This piece joins a shredder's hopper to its cutting chamber and keeps waste out of the boxes at the chamber's ends. Measured from the chamber's middle, the hopper's 3 mm walls stand on a rectangle of 608 x 396 mm outside, the chamber's side walls are 390 mm apart and have M12 clearance holes 77.5 and 232.5 mm either way along and 239 mm to each side, and the boxes are open or jointed on top as far as 360 mm toward the tail and 415 mm toward the drive; recesses for grease nipples begin 10 mm beyond both. Hopper and charge weigh about 120 kg, the hopper is lifted off for service, and 120 are needed a year.

A flat frame does both jobs: its inner edge carries the hopper's walls and its outer part is the lid of the end boxes. It rests on the chamber nearly all round, so 120 kg hardly bends it, and 4 mm S235 is thick enough to weld the 3 mm walls to.

The outline is 785 x 510 mm. At each end it reaches 5 mm past the boxes' openings and stops 5 mm short of the nipples' recesses, so the grease nipples stay within reach with the hopper in place. An outline 775 mm long would end flush with the openings and have no overlap there: M12 screws in 13.5 mm holes, in flange and side wall alike, let the hopper shift by 1.5 mm, and a slit as wide would then let fine waste into the box at one end. Of the 5 mm, that shift leaves 3.5 mm.

The opening of 602 x 390 mm is flush with the inside of the hopper's walls and with the chamber's two side walls, so no ledge holds waste along the long sides. Eight 13.5 mm holes match those in the side walls. Outline, opening and holes are laser cut in one go.

The model, in OpenSCAD:

```openscad
// Hopper flange.

$fn = 96;

// the ends, along x
END_FACE_DRIVE = 450;
END_FACE_TAIL = 395;
SIDES = [1, -1];  // rear and front, along y
CHAMBER_Y = 255;
END_PLATE_T = 35;
FLANGE_SCREW_Y = 239;
FLANGE_SCREW_X = [for (k = [0:3]) (k - 1.5) * 155];
HOPPER_T = 3;
HOPPER_FLANGE_T = 4;
END_LAP = 5;  // past the end boxes' openings, as the screws' play lets the hopper shift by 1.5
THROAT_X = 304;
THROAT_Y = 198;
THROAT_R = 2;
CLEARANCE_12 = 13.5;

// A rectangle standing on z = 0, with through holes [x, y, diameter].
module plate(x0, x1, y0, y1, thickness, holes = []) {
    linear_extrude(thickness)
        difference() {
            translate([x0, y0])
                square([x1 - x0, y1 - y0]);
            for (h = holes)
                translate([h[0], h[1]])
                    circle(d = h[2]);
        }
}

module rectangle_rounded(x, y, r) {
    offset(r)
        square([x - 2 * r, y - 2 * r], center = true);
}

holes = [for (x = FLANGE_SCREW_X, side = SIDES) [x, side * FLANGE_SCREW_Y, CLEARANCE_12]];
eps = 0.01;

difference() {
    plate(END_PLATE_T - END_FACE_TAIL - END_LAP, END_FACE_DRIVE - END_PLATE_T + END_LAP, -CHAMBER_Y, CHAMBER_Y, HOPPER_FLANGE_T, holes);
    translate([0, 0, -eps])
        linear_extrude(HOPPER_FLANGE_T + 2 * eps)
            rectangle_rounded(2 * (THROAT_X - HOPPER_T), 2 * (THROAT_Y - HOPPER_T), THROAT_R);
}
```
